Cables for a robot arm run through a hollow steel pivot and twist there at every move. They need a smooth lining so that the steel's edges don't chafe them.

- The pivot's bore is 50 mm and 36 mm long, with a 1 mm chamfer at the outer end and a square edge at the inner end. Its outer face is flat to a diameter of at least 60 mm.
- Beyond the inner end there is free room.
- At least 40 mm must stay clear for the cables.
- The lining must stay put from 0 to 45 °C, without glue or screws.
- A fitter pushes it in by hand from outside. With the pivot taken out, it must come free again.
- One per robot, 400 a year.

Acetal slides well against cable braid, but it shrinks far more than steel. From 20 to 0 °C a 50 mm tube loses about 0.1 mm, so a press fit would come loose. The liner snaps in instead. A 2.5 mm collar stops it at the outer face, and a barb 0.3 mm proud of the bore catches behind the square inner edge, with 0.2 mm of end play.

A closed tube would have to shrink all round by 0.3 in 25 mm to pass, which is no job for a hand. Eight slits, 3 mm wide and 14 mm deep, part the end into fingers that only have to bend. I estimate a push of about 30 N and a strain of at most 1.4 %. Pinching the fingers frees the liner again.

The wall is 2 mm, which leaves 46 mm clear. The bore flares at the collar and is chamfered at the tip, so that neither end chafes the cables. At 400 a year it is turned from tube and slit on the mill; a mould wouldn't pay.

The model, in FreeCAD:

```python
"""J2 liner."""

import FreeCAD as App
import Part
from FreeCAD import Vector

PLAY = 0.04  # a pilot is this much under its H7 bore
fork = dict(hub=55, seat=70, bearing=(60, 78, 10), seal=7, flange_t=4, bore=50, liner=2, slit=(3, 14))
LINER_BARB = 0.3  # each liner snaps in behind the square end of its trunnion's bore
LINER_FINGERS = 8  # slits (width, depth) part the barbed end into fingers, so that it goes in by hand


def slits(z, r0, r1, count, width, depth):
    """At even steps round the end of a tube whose wall lies between r0 and r1."""
    slit = Part.makeBox(r1 - r0 + width / 2 + 1, width, depth, Vector(r0 - width / 2, -width / 2, z))
    return [slit.rotated(Vector(0, 0, 0), Vector(0, 0, 1), 360 * k / count) for k in range(count)]


def turned(outside, inside):
    """A lathe piece between two profiles (r, z), both listed from its lower end up."""
    points = [Vector(r, 0, z) for r, z in outside + inside[::-1]]
    face = Part.Face(Part.makePolygon(points + points[:1]))
    return face.revolve(Vector(0, 0, 0), Vector(0, 0, 1), 360)


def liner_profile(fork):  # keeps the harness off the trunnion's steel; z = 0 is under its collar
    r, wall = (fork["bore"] - PLAY) / 2, fork["liner"]
    end = fork["hub"] - fork["seat"] - fork["seal"] - fork["bearing"][2] - fork["flange_t"]
    way, barb, tip = fork["bore"] / 2 - wall, fork["bore"] / 2 + LINER_BARB, end - 1.5 * wall
    return ([(r - 0.1, tip), (barb, end - 0.4), (barb, end - 0.2), (r, end - 0.2), (r, 0), (r + 2.5, 0), (r + 2.5, wall)],
            [(way + 0.4 * wall, tip), (way, tip + 0.4 * wall), (way, 0), (way + wall, wall)])


outside, inside = liner_profile(fork)
piece = turned(outside, inside)
piece = piece.cut(slits(outside[0][1], fork["bore"] / 2 - fork["liner"], fork["bore"] / 2 + LINER_BARB, LINER_FINGERS, *fork["slit"]))

result = piece.removeSplitter()
Part.show(result)
```
